- The part covers a round hole in a robot's outer shell and holds a loudspeaker behind it.
- Datum: the hole's level axis, where it meets the outer skin.
- Shell: ABS, 3.8 mm thick, radius 201 mm there, leaning inward by 4 degrees toward the top. The hole is 44 mm across.
- Loudspeaker: 40 mm across, 13 deep, 22 g, with a flat front rim to be bonded.
- Clear depth for both, inward from the skin: 25 mm.
- It is pushed in from outside and must hide the hole's edge.
- Fingers and cleaning cloths reach it; fog settles on it.
- Quantity: 1,500 a year.

The speaker's flat rim needs a flat seat, while the shell is curved and leaning. A shallow round dish solves both: its brim follows the shell and its floor is upright and flat.

It is moulded in ABS, so it can be solvent-bonded to the ABS shell. The brim is 50 mm across and only 1.25 mm thick, and covers the hole's edge by 3 mm all round. Behind it a shoulder of about 43.3 mm centres the dish in the hole.

The floor lies 5 mm inside the skin and is 2.5 mm thick, which puts the speaker's back about 20.5 mm in. Nineteen holes of 2.4 mm let the sound out and keep fingers off the cone; they run along the draw, so the mould forms them. A raised ring, 33 mm across, surrounds them.

The part in CadQuery (millimetres):

```python
"""Speaker bezel. The z axis is that of the shell, here called the cone, and z = 0 is the floor under the robot.
The datum, where the hole's axis meets the skin, is at (0, -201, 584); -y points outward, z up."""

import math
import cadquery as cq

DRAFT = 0.6
WAIST_Z = 184
LINER = 2.5
CONE_R = 229
LEAN = 4
RIM_REAR = 698
PORT_Z, SPEAKER_D = 584, 50
SPEAKER_FLOOR = 196
SPEAKER_RING = (33, 29, 2.5)  # on the bezel's floor: outside, inside, high
FRONT = (0, -1, 0)
REAR = (0, 1, 0)


def tan(degrees):
    return math.tan(math.radians(degrees))


def peg(d, length, point, way, draft=DRAFT):
    """A round boss or hole from a point along a direction, narrowing by its draft."""
    end_r = d / 2 - length * tan(draft)
    return cq.Workplane(obj=cq.Solid.makeCone(d / 2, end_r, length, cq.Vector(*point), cq.Vector(*way)))


def cone_r(z):
    return CONE_R - (z - WAIST_Z) * tan(LEAN)


def cone_body(inset=0):
    """The cone as a full solid, its skin moved inward by inset."""
    top = RIM_REAR + 10
    return (
        cq.Workplane("XZ")
        .polyline([(0, WAIST_Z), (CONE_R - inset, WAIST_Z), (cone_r(top) - inset, top), (0, top)])
        .close()
        .revolve(360, (0, 0), (0, 1))
    )


def inlay(width, floor):
    """A sunk round panel with a thin flange that lies on the cone; drawn facing the front."""
    start = -CONE_R + 20
    point = (0, start, PORT_Z)
    return (
        peg(width, 30, point, REAR)
        .cut(cone_body(-0.05))
        .union(peg(width - 6.6, -floor + LINER - start, point, REAR))
        .intersect(cone_body(-1.3))
        .cut(peg(width - 11, -floor - start, point, REAR))
    )


outside, inside, high = SPEAKER_RING
floor_center = (0, -SPEAKER_FLOOR, PORT_Z)
bezel = (
    inlay(SPEAKER_D, SPEAKER_FLOOR)
    .union(peg(outside, high, floor_center, FRONT, 3))
    .cut(peg(inside, high, floor_center, FRONT, -3))
)
for ring in range(3):  # sound holes
    bezel = bezel.cut(
        cq.Workplane("XZ", origin=floor_center)
        .polarArray(6 * ring, 0, 360, max(6 * ring, 1))
        .circle(1.2)
        .extrude(-LINER)
    )

result = bezel
```
